Inside a stage light, a glass condenser lens has to stand at a fixed height over a 117 W LED. Design the piece that carries it.

Heights are from the chamber's floor, on the beam axis. The LED's round seat is 52 mm across and 2 mm high. The emitter's top is at 5 mm, and two screw heads reach 6.4 mm high, out to a radius of 21.8 mm. The lens is 52 mm across with a flat back, which belongs at 9 mm; its edge is 3 mm thick. A rubber ring on that edge presses it down, held by a plate whose underside is at 14.4 mm. Posts for the plate leave you a radius of 33 mm. Four thin wires, up to 1.8 mm thick, must reach the LED from one side. The space is closed, hot and full of stray light. 3,000 a year.

The part stands beside the LED and in its stray light, so I choose PPS with 40% glass fibre, which keeps its shape well above 200 °C. It is injection moulded.

It is a plain ring that stands on the floor round the LED's seat, which centres it with about 0.4 mm of play. A ledge inside, 2 mm thick, holds the lens's back at 9 mm, 4 mm above the emitter. The ledge's opening is 47.2 mm across: the lens rests on 2.4 mm all round, and the LED's screw heads stay clear. Above the ledge the bore leaves 0.3 mm round the glass.

The ring is 13.9 mm high, 0.5 mm short of the plate, so the plate presses on the rubber and not on the holder. Walls are 2 to 2.4 mm. Two opposite gaps at the foot, 16 mm wide and 6.5 mm high, pass the wires, and the ring can go in either way round.

The part in OpenSCAD (millimetres):

```openscad
// Lens holder. Stands round the LED's seat, and carries the condenser on its ledge.
// z runs up the beam axis; z = 0 is 20 mm above the chamber's floor.

$fn = 96;

FLOOR_Z = -20;
CONDENSER_D = 52;
CONDENSER_Z = -11;
BRACKET_Z = -5.6;

eps = 0.01;

bore = CONDENSER_D / 2 + 0.3;
top = BRACKET_Z - 0.5;

// the corner under the ledge
fillet_r = 0.8;
lean = atan(0.2 / (CONDENSER_Z - 2 - FLOOR_Z));
fillet_x = bore - 0.1 - fillet_r * tan(45 - lean / 2);
fillet_z = CONDENSER_Z - 2 - fillet_r;
fillet_steps = 16;

module holder() {
    rotate_extrude($fn = 360)
        polygon(concat(
            [
                [bore + 0.1, FLOOR_Z], [bore + 2.5, FLOOR_Z],
                [bore + 2.1, top], [bore + 0.1, top],
                [bore, CONDENSER_Z], [bore - 2.7, CONDENSER_Z],
                [bore - 2.8, CONDENSER_Z - 2],
            ],
            [
                for (i = [0 : fillet_steps])
                    let (a = 90 - (90 - lean) * i / fillet_steps)
                    [fillet_x + fillet_r * cos(a), fillet_z + fillet_r * sin(a)]
            ]
        ));
}

// gaps for the wires
inset = 6.5 / tan(85);

module gaps() {
    flare = eps / tan(85);
    translate([0, 0, FLOOR_Z])
        rotate([90, 0, 90])
            linear_extrude(height = 2 * CONDENSER_D, center = true)
                polygon([
                    [-8 - flare, -eps], [8 + flare, -eps],
                    [8 - inset, 6.5], [-8 + inset, 6.5],
                ]);
}

difference() {
    holder();
    gaps();
}
```
